Four of these clamp a small motor together from the back: rear cap, 43 mm of stacked steel sheet, front cap. At 30,000 motors a year that makes 120,000.

Distances are from the motor's front face:
- Front cap: tapped M3 right through, from 0 to 8.5 mm. The customer's own M3 screws come in from the front and need the first 4 mm.
- Stack and rear cap: 3.4 mm clearance holes.
- Seat for the head at 57.5 mm, in aluminium, at the bottom of a round sink 5.8 mm across and 2.5 mm deep. Nothing may stand out of the sink.
- Clamping force 1,000 N each, tightened by a cross-head driver.
- Dry indoor air, up to 50 °C around the motor.

The length follows from the thread that two screws must share. At 53 mm under the head the tip stops 4.5 mm from the front face. That clears the customer's screws and leaves 4 mm in the cap's thread, point included.

No standard length fits, but at this number a special one is no hardship: the screw is cold-headed from C10C wire, its thread is rolled, and it is zinc-plated. The shank is 2.7 mm, free in the 3.4 mm holes. Only the last 10 mm carry M3, with a 0.4 mm point to find the thread at the far end of a long hole.

A force of 1,000 N needs about 0.6 N m and puts 1,000 / 5.03 mm² = 199 MPa in the thread.

The head is 5.2 mm across and 2.1 mm high, so it lies 0.4 mm below the face. It presses the aluminium with 1,000 / 12.2 mm² = 82 MPa. The cross recess is 1.3 mm deep.

The part in CadQuery (millimetres):

```python
"""Tie screw."""

import cadquery as cq

THREAD_D = 3
SCREW_L = 53
SHANK_D = 2.7
THREAD_L = 10
POINT_L = 0.4
HEAD_D, HEAD_H, HEAD_R = 5.2, 2.1, 0.8
RECESS_SPAN, RECESS_W, RECESS_DEPTH = 3, 0.7, 1.3


def cross_recess():
    return (
        cq.Sketch()
        .rect(RECESS_SPAN, RECESS_W)
        .rect(RECESS_W, RECESS_SPAN)
        .clean()
    )


# Small pan head on z = 0, M3 rolled on the pointed tip
cross = cross_recess()
screw = (
    cq.Workplane("XY")
    .circle(HEAD_D / 2)
    .extrude(HEAD_H)
    .faces(">Z")
    .edges()
    .fillet(HEAD_R)
)
shank = cq.Workplane("XY").circle(SHANK_D / 2).extrude(-SCREW_L)
thread = (
    cq.Workplane("XY", origin=(0, 0, -SCREW_L))
    .circle(THREAD_D / 2)
    .extrude(THREAD_L)
    .faces("<Z")
    .edges()
    .chamfer(POINT_L)
)
# The shank starts above the point
shank = shank.intersect(
    cq.Workplane("XY", origin=(0, 0, -SCREW_L + THREAD_L / 2))
    .circle(THREAD_D)
    .extrude(SCREW_L)
)
recess = (
    cq.Workplane("XY", origin=(0, 0, HEAD_H))
    .placeSketch(cross)
    .extrude(-RECESS_DEPTH)
)

result = screw.union(shank).union(thread).cut(recess)
```
